A vacuum interrupter for 24 kV is cast into an epoxy pole. Ceramic and resin shrink differently, so a soft layer must lie between them.

- Interrupter: alumina tube, 100 mm in diameter, with a steel cup at each end, 96 mm in diameter, 14 mm high and rounded by 6.5 mm. It is 205.5 mm long in all.
- At the lower end a guide's flange, 52 mm across and 3 mm thick, lies on the cup. At the upper end a 44 mm terminal disc stands out by 6.5 mm; its face must stay bare.
- Expansion: about 7 millionths per K for alumina, 30 for the resin, over 100 K.
- The pole is 150 mm in diameter and needs at least 20 mm of resin round this layer.
- 125 kV impulse: no air may remain against the ceramic or the resin.
- It is never replaced.
- 1,500 a year.

Between curing and cold, the resin closes in on the ceramic by about 23 x 10⁻⁶ x 100 x 50 = 0.12 mm at the tube's radius. A 3 mm layer of silicone must give up 4% of its thickness for that. Shut in on all sides, rubber can hardly be squeezed, but in cooling it shrinks by itself, by about 3 x 250 x 10⁻⁶ x 100 = 7.5% of its volume or 0.22 mm of its thickness, and so the resin does not crack. Its outside is 106 mm, which leaves 22 mm of epoxy in the 150 mm pole.

Liquid silicone is injected round the finished interrupter. A separate sleeve would have to stretch from a 52 mm opening over a 100 mm tube, and would trap air at the steps between cups and tube. Moulded in place, it fills these steps, and is 5 mm thick beside the cups.

Moulding alone does not keep the air out, though. Silicone sticks to neither ceramic nor epoxy by itself, and as it shrinks about 0.1 mm more than the resin closes in, it would come away and leave a gap that discharges at high voltage. Tube and cups, with the edges of flange and disc, are therefore primed before the injection, and the sleeve's outside before the pole is cast. The disc's face is masked from the primer. Bonded all round, the rubber can be stretched no more easily than squeezed, and 0.1 mm, or 3% of its thickness, could tear it. But the resin also shrinks as it hardens, by about 0.2% after it has gelled, and so closes in by another 0.002 x 53 = 0.1 mm. The bond then has to hold only the small difference. This varies with the resin, so the first poles are tested for partial discharge in the cold too, when the rubber has shrunk most. A partial-discharge test of each pole then shows any gap that is left.

It also covers both ends by 3 mm. Below, it stops at the guide's 52 mm flange, flush with it; above, at the 44 mm disc, whose face stays free for the terminal. The outer corners are rounded by 8 mm, so that the resin has no sharp inner corner from which to crack.

The model, in FreeCAD:

```python
"""Cushion sleeve."""

import math

import FreeCAD as App
import Part
from FreeCAD import Vector

THIN = 1.52
TUBE_D = 100
TUBE_L = 88
CUP_D = 96
CUP_H = 14
CUP_R = 5
BOTTLE_H = 2 * (CUP_H + TUBE_L) + THIN
STEM_DISC = 44
GUIDE_FLANGE = 52
CUSHION = 3


def outline(corners):
    """A face on XZ through corners (u, v) or, at right angles, (u, v, radius); the last is sharp."""
    points = [Vector(c[0], 0, c[1]) for c in corners]
    edges = []
    last = points[-1]
    for i, corner in enumerate(corners):
        point = points[i]
        if len(corner) == 3:
            radius = corner[2]
            back = (points[i - 1] - point).normalize()
            ahead = (points[i + 1] - point).normalize()
            start, end = point + back * radius, point + ahead * radius
            middle = point + (back + ahead) * (radius * (1 - math.sqrt(0.5)))
            edges.append(Part.LineSegment(last, start).toShape())
            edges.append(Part.Arc(start, middle, end).toShape())
            last = end
        else:
            edges.append(Part.LineSegment(last, point).toShape())
            last = point
    return Part.Face(Part.Wire(edges))


def bottle_side(skin):
    """Corners of the interrupter's outside from the lower cup up, grown by a skin."""
    cup, tube = CUP_D / 2, TUBE_D / 2
    if skin:
        return [(tube + skin, -skin, CUP_R + skin), (tube + skin, BOTTLE_H + skin, CUP_R + skin)]
    return [(cup, 0, CUP_R + THIN), (cup, CUP_H), (tube, CUP_H), (tube, BOTTLE_H - CUP_H), (cup, BOTTLE_H - CUP_H), (cup, BOTTLE_H, CUP_R + THIN)]


top = [(STEM_DISC / 2, BOTTLE_H + CUSHION), (STEM_DISC / 2, BOTTLE_H)]
profile = outline([(GUIDE_FLANGE / 2, -CUSHION), *bottle_side(CUSHION), *top, *bottle_side(0)[::-1], (GUIDE_FLANGE / 2, 0)])
sleeve = profile.revolve(Vector(0, 0, 0), Vector(0, 0, 1), 360)  # primer bonds it to the interrupter inside and to the epoxy outside

result = sleeve
Part.show(result)
```
